A battery bay on the back of a controller needs a lid that a child can open without tools and that stays shut when the controller is knocked about. Take the bay's open edge as datum, with heights measured into the bay.

The bay is 56 x 92 mm outside, with 1 mm corners. Each short end wall is 1.3 mm thick and has a window in its middle, 12.4 mm wide, from 7.5 to 13.5 mm high. Its outer face is 45.9 mm from the centre at that height. Mounting lugs stand beside the end walls, more than 20 mm either side of the middle.

Six AA cells, 138 g together, lie about 0.5 mm inside the edge. They are held lengthwise by springs, so the lid carries only their weight and shocks. It will be opened many times. 150,000 a year.

A loose screw would get lost, so the lid snaps on. It is a flat ABS plate, 55.6 x 91.6 mm and 1.5 mm thick, 0.2 mm inside the bay's outline. At each end a tab carries a clip that runs up outside the wall, well between the lugs.

The clips are 12 mm wide and 1.2 mm thick at the root. Their catch sits 7.6 mm above the edge, 0.1 mm over the window's sill, and reaches 0.6 mm into the wall. With the root held along its whole width, the strain in snapping is about 1.5 x 1.2 x 0.6 / 7.6² = 1.9 %, which ABS takes, though the life over many openings should be tested. To bend the clip so far takes about 16 N at the catch, or 11 N at its top, where a fingernail pushes. A sloped top leads the clip over the edge. The window stays open above the sill, so a fingernail can push the clip out.

The barbs are undercuts, and two lifters above the plate form them. Cores that come up through slots in the plate would save the lifters but leave the clips too weak at the foot. Each slot would cut the clip off from the plate over its full 12 mm, so that it stood on a strip 1.1 mm wide and 1.5 mm thick, held only at its ends. The core's draft would thin the clip's root to 1.1 mm too. Even so, to bend the clip by 0.6 mm would take about 12 N, and the strip's ends would have to bear some 120 MPa in twist, where ABS yields at about 25; they would give way and could crack. So the plate has no slots, and its full 1.5 mm meets the clip along its 12 mm. The corner inside the clip's foot stays sharp, as the bay's wall stands only 0.2 mm from it, so the test of many openings must look for cracks there.

CAD program (CadQuery, mm):

```python
"""Cell cover. The bay's open edge lies at z = -38.5, and z runs into the bay."""

import cadquery as cq

DRAFT = 1
FLOOR_T = 1.5
BAY_W = 56
BAY_L = 92
BAY_Z = -38.5
CLIP_W = 12
CLIP_T = 1.2
CLIP_Z = -31
CLIP_BARB = 0.6

face, hook = BAY_L / 2, CLIP_Z + 0.1

outline = cq.Sketch().rect(BAY_W - 0.4, BAY_L - 0.4).vertices().fillet(1)
plate = (
    cq.Workplane("XY", origin=(0, 0, BAY_Z))
    .placeSketch(outline)
    .extrude(-FLOOR_T, taper=DRAFT)
)
strip = (
    cq.Workplane("XY", origin=(0, 0, BAY_Z))
    .rect(CLIP_W + 4, 2 * (face + CLIP_T))
    .extrude(-FLOOR_T, taper=DRAFT)
)

arm = (
    cq.Workplane("YZ")
    .polyline([
        (face, BAY_Z),
        (face + CLIP_T, BAY_Z),
        (face + CLIP_T - 0.2, hook + 2.2),
        (face + 0.2, hook + 2.2),
        (face - CLIP_BARB - 0.1, hook + 0.4),
        (face - CLIP_BARB - 0.1, hook),
        (face, hook),
    ])
    .close()
    .extrude(CLIP_W / 2, both=True)
)

cover = plate.union(strip)
# a lifter above the plate forms its barb, so that the plate stays whole under it
cover = cover.union(arm).union(arm.rotate((0, 0, 0), (0, 0, 1), 180))

result = cover
```
